- This tube lines a 400 V foil coil and keeps it off the earthed core limb inside. Datum: the limb's axis, x along its depth.
- Coil: its inside is an oblong of two half circles, radius 83, centred at x = ±87. The coil is 385 high; the foil fills the middle 355.
- At the -x end a flat copper lead, 80 wide, lies under the first turn, from x = -170 to -164. The coil may get no longer for it. The lead runs on up, bare, past the coil's top.
- Limb: 140 wide, 292 deep, with stepped corners. Taped steel plates stand on its ends out to x = ±155, 62 wide.
- The finished coil is lowered over all this, so leave at least 5 all round.
- Room beyond the coil: 35 below and 45 above, to the yokes.
- 3 kV test to the limb; class F heat. 900 a year.

The coil fixes the outside, so what I choose is wall, length and material. Glass cloth wound on a mandrel and cured gives a seamless tube that stands class F heat. It isn't stiff enough to wind the foil on by itself: at 20 GPa the straight sides, 174 long and 2 thick, buckle at 7 kN each at best, and two turns of 1.1 foil, pulled with 10 N/mm2, press each with 8 kN. So a mandrel must fill the tube until the coil is wound and cured.

The wall is 2 mm. That puts 1.5 kV/mm on it at the 3 kV test and keeps the inside roomy: the tightest place is at the taped plates' corners, with over 6 left.

At the lead's end I cut the oblong flat at x = -164. That gives the 6 mm lead a seat 62 wide, and its outer face comes no further out than the oblong's end. The wall keeps its 2 mm behind the flat.

The tube is 415 long, 15 beyond the coil at each end. From the foil's edge to the tube's rim the surface path is 30, so the edge can't creep over to the limb the short way. The bare lead runs over the upper rim itself, so there the tube adds no path. Between lead and taped plate lie 9, at least 7 of them air, which bears 0.4 kV/mm at the 3 kV test and holds.

CAD program (build123d, mm):

```python
"""LV former."""

from build123d import *

ARC_X = 87
COIL_H = 385
FORMER_T, FORMER_OVER = 2, 15
LV_R0 = 83
BAR_T = 6
START_FOIL_X = -(ARC_X + LV_R0 - BAR_T / 2)


def flattened(radius, flat_x):
    """The oblong with its -x end cut flat at flat_x."""
    with BuildSketch() as plan:
        SlotCenterToCenter(2 * ARC_X, 2 * radius)
        with Locations((flat_x, 0)):
            Rectangle(radius, 2 * radius, align=(Align.MAX, Align.CENTER), mode=Mode.SUBTRACT)
    return plan.sketch


flat = START_FOIL_X + BAR_T / 2
with BuildPart() as part:
    extrude(flattened(LV_R0, flat), amount=COIL_H / 2 + FORMER_OVER, both=True)
    extrude(flattened(LV_R0 - FORMER_T, flat + FORMER_T), amount=COIL_H, both=True, mode=Mode.SUBTRACT)

result = part.part
```
